The dome over a desk lamp's bulb must throw the light down, hide the bulb from the side and look well in polished brass. Take the dome's centre as datum. The bulb, 60 mm across, lies parallel to the open edge with its axis 22.5 mm above the datum, so its underside is 7.5 mm below. The middle of its globe is 15.5 mm towards the neck that carries the shade. The neck meets the dome from inside with a soldered spherical lap of 75.35 mm radius, round an opening 63.7 mm across whose axis points 24 degrees above level. People aim the lamp by pushing the edge with up to 15 N, so it must be stiff and not sharp. The bulb gives off 9 W. We need 2,000 a year.

The shade is spun from C260 sheet 0.6 mm thick, which keeps the mass at the end of the arm low and needs only a former at this volume.

The dome is 152 mm across outside. Its inside radius of 75.4 mm leaves 0.05 mm for solder over the neck's lap, and it clears the globe by 18 mm.

Below the centre a straight skirt runs down, flares outward and ends in a curled bead. The lowest edge is 19 mm below the centre, so the bulb sits 11.5 mm above it and is hidden from the side. The bead, 1.5 mm in radius inside, stiffens the thin edge and turns its raw rim inward. It brings the width to 163 mm. But it curls through only 140 degrees, which leaves the rim as the shade's lowest line, where fingers hook under it, and a square outer corner there would be sharp. So the trimmed rim is rounded over its whole thickness, to a radius of 0.3 mm, before the bead is curled.

The neck's opening is cut after spinning, while the dome is still easy to hold. The bend above the flare has an inside radius of 1.4 mm, over two walls, which spins safely.

The part in FreeCAD (millimetres):

```python
"""Shade."""

import math

import FreeCAD as App
import Part
from FreeCAD import Vector

SLIP = 0.1  # play of slip fits and soldered laps
NECK_TILT = 24
NECK_SPREAD = 25
SHADE_D = 152
SHADE_T = 0.6
SHADE_SKIRT = 15
BEAD_OUT, BEAD_R = 5.5, 1.5
NECK_R = SHADE_D / 2 - SHADE_T - SLIP / 2
SHADE_HOLE = 2 * NECK_R * math.sin(math.radians(NECK_SPREAD))


def polar(center, radius, angle):
    a = math.radians(angle)
    return center + Vector(radius * math.cos(a), 0, radius * math.sin(a))


def shade_profile():
    """The wall of the shade, from the crown to the edge of the bead; z = 0 at the dome's centre."""
    r, bend = SHADE_D / 2 - SHADE_T, 2
    brim = BEAD_OUT - bend - BEAD_R + 1
    flare = Vector(r + bend, 0, bend - SHADE_SKIRT)  # centre of the flare's bend
    bead = polar(polar(flare, bend + BEAD_R, 255), brim, -15)  # centre of the bead
    r_out, bend_out, bead_out = r + SHADE_T, bend - SHADE_T, BEAD_R + SHADE_T
    crown, crown_out = Vector(0, 0, r), Vector(0, 0, r_out)
    dome, dome_out = Vector(r, 0, 0), Vector(r_out, 0, 0)
    skirt, skirt_out = Vector(r, 0, flare.z), Vector(r_out, 0, flare.z)
    outline = [
        # inside, from the crown down
        Part.Arc(crown, polar(Vector(), r, 45), dome),
        Part.LineSegment(dome, skirt),
        Part.Arc(skirt, polar(flare, bend, 217.5), polar(flare, bend, 255)),
        Part.LineSegment(polar(flare, bend, 255), polar(bead, BEAD_R, 75)),
        Part.Arc(polar(bead, BEAD_R, 75), polar(bead, BEAD_R, 5), polar(bead, BEAD_R, -65)),
        # the rim, rounded over its whole thickness
        Part.Arc(
            polar(bead, BEAD_R, -65),
            polar(polar(bead, BEAD_R + SHADE_T / 2, -65), SHADE_T / 2, -155),
            polar(bead, bead_out, -65),
        ),
        # outside, back up to the crown
        Part.Arc(polar(bead, bead_out, -65), polar(bead, bead_out, 5), polar(bead, bead_out, 75)),
        Part.LineSegment(polar(bead, bead_out, 75), polar(flare, bend_out, 255)),
        Part.Arc(polar(flare, bend_out, 255), polar(flare, bend_out, 217.5), skirt_out),
        Part.LineSegment(skirt_out, dome_out),
        Part.Arc(dome_out, polar(Vector(), r_out, 45), crown_out),
        Part.LineSegment(crown_out, crown),
    ]
    return Part.Face(Part.Wire([curve.toShape() for curve in outline]))


neck_hole = Part.makeCylinder(SHADE_HOLE / 2, SHADE_D / 4, Vector(0, 0, SHADE_D / 2 - SHADE_D / 8))
neck_hole.rotate(Vector(0, 0, 0), Vector(0, 1, 0), NECK_TILT - 90)

shade = shade_profile().revolve(Vector(0, 0, 0), Vector(0, 0, 1), 360).cut(neck_hole)

result = shade
Part.show(result)
```
